This closes the top of the felling head's tilting body. Datum is the tilt pin: x forward, y sideways, z up.

- **Grapple arms:** 30 mm pins at x 365, y ±120, each loading the top by up to 63 kN sideways. An M10 keeper bolt sits 44 mm from each. The arms end just below z 150.
- **Side plates:** at y ±93 to ±103. Their front edges rise at x 170, then lean forward at 52° above level, up to z 101.
- **Front wall:** rear face at x 400, 136 mm wide.
- **Cylinder post:** from below, x 254 to 336, y 176 to 254.
- **Buffer:** M10 stud, square to the 52° slope at x 213, z 130; 11 kN.

Reach is needed from above to a bolt at x 295, y 243 and a grease nipple at x 311, y −95. 150 a year.

Top, slope and rear leg could be three plates, but that means two long seams across the body. One laser-cut blank of 10 mm S355, bent twice to a 15 mm inside radius, does all three.

The slope and leg are 220 mm wide. They stand 7 mm out past the side plates, which gives the welds a ledge.

The flat part lies at z 150 to 160 and grows an ear round each arm pin. An ear of 35 mm radius leaves 20 mm of steel beside the hole. 63 kN then makes 210 MPa of bearing pressure and about 160 MPa beside the hole. On the far side the plate runs out to y 262 and covers the post.

A 22 mm hole lets a driver reach the bolt below, and a notch of 15 mm radius in the edge clears the grease nipple. Pin bores are reamed and threads tapped after welding, when the plate has stopped moving.

The model, in CadQuery:

```python
"""Body top."""

from math import acos, atan2, cos, degrees, dist, radians, sin, tan
import cadquery as cq


def polar(radius, angle, about=(0, 0)):
    return about[0] + radius * cos(radians(angle)), about[1] + radius * sin(radians(angle))


def heading(a, b):
    return degrees(atan2(b[1] - a[1], b[0] - a[0]))


def corner(before, at, after, radius):
    """Centre of the arc that rounds a corner."""
    turn = (heading(at, after) - heading(before, at) + 180) % 360 - 180
    return polar(radius / cos(radians(turn / 2)), heading(before, at) + turn / 2 + (90 if turn > 0 else -90), at)


KEEPER_REACH = {25: 38, 30: 44}
KEEPER_SCREW = 10
TOP_Z = 160
TOP_T = 10
TOP_HALF = 110
TOP_BEND = 15
SLOPE, SLOPE_TOP, LEG_X, TOP_FLAT_X = 52, (236, TOP_Z), 170, 252
SLOPE_FOOT = (LEG_X, TOP_Z - (SLOPE_TOP[0] - LEG_X) * tan(radians(SLOPE)))
WALL_X = 400
WALL_HALF = 68
BUFFER_AT = polar(38, 180 + SLOPE, SLOPE_TOP)
BUFFER_HOLE = 10
ARM_PIVOT = (365, -120)
ARM_PIN = 30
FAR_PIVOT = (ARM_PIVOT[0], -ARM_PIVOT[1])
ARM_KEEPER = 100
GRAPPLE_ANCHOR = (295, 205)
GRAPPLE_PIN = 25
DRIVER_HOLE = 22
TIMING_R = 60
TIMING_ANGLE = 155
EAR_R = 35
TIMING_END = polar(TIMING_R, TIMING_ANGLE, ARM_PIVOT)
TOP_EARS = [(*ARM_PIVOT, EAR_R), (WALL_X - 12, -76), (WALL_X, -WALL_HALF), (WALL_X, WALL_HALF), (WALL_X - 12, 76), (*FAR_PIVOT, EAR_R),
            (332, 252, 10), (TOP_FLAT_X + 10, 252, 10)]
TOP_PLATE = [(TOP_FLAT_X, -TOP_HALF), (292, -TOP_HALF), (*TIMING_END, -15), *TOP_EARS]


def outline(workplane, rounds):
    """A closed wire of straight lines that touch each corner or round in turn."""
    rounds = [(p[:2], p[2] if len(p) > 2 else 0) for p in rounds]
    sides = [heading(a, b) - degrees(acos((ra - rb) / dist(a, b))) for (a, ra), (b, rb) in zip(rounds, rounds[1:] + rounds[:1])]
    wire = workplane.moveTo(*polar(rounds[0][1], sides[-1], rounds[0][0]))
    for i, (centre, r) in enumerate(rounds):
        following, next_r = rounds[(i + 1) % len(rounds)]
        sweep = (sides[i] - sides[i - 1]) % 360 - 360 * (r < 0)
        if r:
            wire = wire.threePointArc(polar(r, sides[i - 1] + sweep / 2, centre), polar(r, sides[i], centre))
        wire = wire.lineTo(*polar(next_r, sides[i], following))
    return wire.close()


def strip(path, t, bend):
    """The edge of a bent strip: one surface follows the path, and the metal lies to its left."""
    out, back = [path[0]], [polar(t, heading(*path[:2]) + 90, path[0])]
    for before, at, after in zip(path, path[1:], path[2:]):
        left = sin(radians(heading(at, after) - heading(before, at))) > 0
        centre = corner(before, at, after, bend + t * left)
        out.append((*centre, bend + t if left else -bend))
        back.append((*centre, -bend if left else bend + t))
    return [*out, path[-1], polar(t, heading(*path[-2:]) + 90, path[-1]), *back[::-1]]


def make_body_top():
    slope = outline(
        cq.Workplane("XZ"),
        strip([(TOP_FLAT_X, TOP_Z), SLOPE_TOP, SLOPE_FOOT, (LEG_X, 0)], TOP_T, TOP_BEND),
    ).extrude(TOP_HALF, both=True)

    plate = (
        outline(cq.Workplane("XY", origin=(0, 0, TOP_Z - TOP_T)), TOP_PLATE)
        .pushPoints([ARM_PIVOT, FAR_PIVOT])
        .circle(ARM_PIN / 2)
        .pushPoints([polar(KEEPER_REACH[ARM_PIN], ARM_KEEPER, ARM_PIVOT), polar(KEEPER_REACH[ARM_PIN], -ARM_KEEPER, FAR_PIVOT)])
        .circle(KEEPER_SCREW / 2)
        .pushPoints([polar(KEEPER_REACH[GRAPPLE_PIN], 90, GRAPPLE_ANCHOR)])
        .circle(DRIVER_HOLE / 2)
        .extrude(TOP_T)
    )

    buffer_plane = cq.Plane(
        origin=(BUFFER_AT[0], 0, BUFFER_AT[1]),
        xDir=(0, 1, 0),
        normal=(sin(radians(SLOPE)), 0, -cos(radians(SLOPE))),
    )
    buffer_hole = cq.Workplane(buffer_plane).circle(BUFFER_HOLE / 2).extrude(TOP_T)

    return slope.union(plate).cut(buffer_hole)


result = make_body_top()
```
